This is the fixed half of a small cabinet hinge. Datum: pin axis and mid-length; angles run from the top over the front.

- Carcass: face 1.8 mm above the axis, from 3.3 to 33.3 mm back. Two 3.5 mm screws; 7 mm, 90° heads, flush.
- Two pins, one from each end, collars seating 25 mm from mid-length. Each has a 3.7 mm knurl for 10 mm, then a 3.45 mm shank. Hold each against 50 N.
- Moving knuckle on both shanks: 6 mm across, 21.7 mm long, plus a 2.5 mm lug at each end from 20° to 115°. It swings forward 95° and stops here under 0.7 N m, factor 1.5. End shake 0.1 to 0.5 mm.
- Its 21.7 mm neck runs back to 8 mm, 1.8 to 3 mm up. Its door plate lands beside the neck's end, 3 mm up.

Indoors, antique brass colour, lowest cost. 500,000 a year.

The carcass face and the landing height leave 1.2 mm for the plate, so it is 1.2 mm DC01 strip, brass-plated. At this volume a progressive die cuts and curls it.

The ends curl through 300° to a 3.6 mm bore. The knurl is 0.1 mm larger; the open curl springs and grips it. The pull is still to be tested.

A 22 mm slot gives the neck 0.3 mm of end shake and ends at 11.8 mm, 3.8 mm clear of the neck's end. Beside it, notches 27 mm overall take the lugs. They end at 115 + 95 = 210°, which makes the stop.

Beside the notches 23 mm of width remains: 700 / (23 × 1.2² / 6) = 127 MPa, a factor of 1.65 on DC01's usual 210 MPa yield. Soft DC01 may yield at 140 MPa, a factor of only 1.1, so the strip must be ordered with a yield of at least 200 MPa, which gives 1.58.

The plate reaches 27 mm back. Its holes are 4.8 mm, since a 7 mm seat is then 1.1 mm deep and just stays within the sheet. The seats are cut after pressing.

CAD program (CadQuery, mm):

```python
"""Flat leaf."""

import math

import cadquery as cq

SHEET = 1.2
LENGTH = 50
CORNER_R = 6.5
PUNCH_R = 0.2            # corners of the slot, the lugs and their stops
BORE_R = 1.8
BARREL_R = BORE_R + SHEET
CURL = 300               # degrees; the knuckles close just under the leaf
HOLE_PITCH = 34
HOLE_D = 4.8
SINK_D = 7               # a wider seat would cut through the sheet
SINK_ANGLE = 90          # the 7 mm head of a 3.5 mm countersunk wood screw lies flush in it
FLAT_WIDTH = 27
FLAT_HOLE_X = 18.7
SLOT_LENGTH = 22
SLOT_END = 11.8
SHOULDER_X = 0.8         # the slot widens here to take the lugs
LUG_WIDTH = 2.5
GAP_LENGTH = SLOT_LENGTH + 2 * LUG_WIDTH
STOP_START = 210         # degrees round the curl, where the gap narrows again to stop the lugs
FROM_X = (False, True, False)
CURL_AXIS = ((0, 0), (-1, 0))    # in the YZ plane


def corners_at(part, angle):
    """The edges that run through the sheet, so many degrees round the curl."""
    a = math.radians(angle)
    radial = cq.Vector(-math.sin(a), 0, math.cos(a))
    return part.edges(cq.selectors.ParallelDirSelector(radial))


# Plate with the stepped slot
sheet_plane = cq.Workplane("XY", origin=(0, 0, BORE_R))
slot = (
    sheet_plane.box(SLOT_END, SLOT_LENGTH, SHEET, centered=FROM_X)
    .union(sheet_plane.box(SHOULDER_X, GAP_LENGTH, SHEET, centered=FROM_X))
    .edges("|Z and (not <X)")
    .fillet(PUNCH_R)
)
plate = (
    sheet_plane.box(FLAT_WIDTH, LENGTH, SHEET, centered=FROM_X)
    .edges("|Z and >X")
    .fillet(CORNER_R)
    .cut(slot)
)

# Outer knuckles
knuckle_y = (LENGTH + SLOT_LENGTH) / 4
knuckles = (
    cq.Workplane("YZ")
    .pushPoints([(-knuckle_y, BORE_R + SHEET / 2), (knuckle_y, BORE_R + SHEET / 2)])
    .rect((LENGTH - SLOT_LENGTH) / 2, SHEET)
    .revolve(CURL, *CURL_AXIS)
)

# Notches in which the lugs travel; their far ends are the opening stop
notches = (
    cq.Workplane("YZ")
    .center(0, BARREL_R)
    .rect(GAP_LENGTH, 2 * BARREL_R)
    .center(0, -BARREL_R)
    .revolve(STOP_START, *CURL_AXIS)
)
leaf = plate.union(knuckles).cut(notches)
leaf = corners_at(leaf, STOP_START).fillet(PUNCH_R)

# Screw seats
result = (
    leaf.faces(">Z")
    .workplane(origin=(FLAT_HOLE_X, 0, BARREL_R))
    .pushPoints([(0, -HOLE_PITCH / 2), (0, HOLE_PITCH / 2)])
    .cskHole(HOLE_D, SINK_D, SINK_ANGLE)
)
```
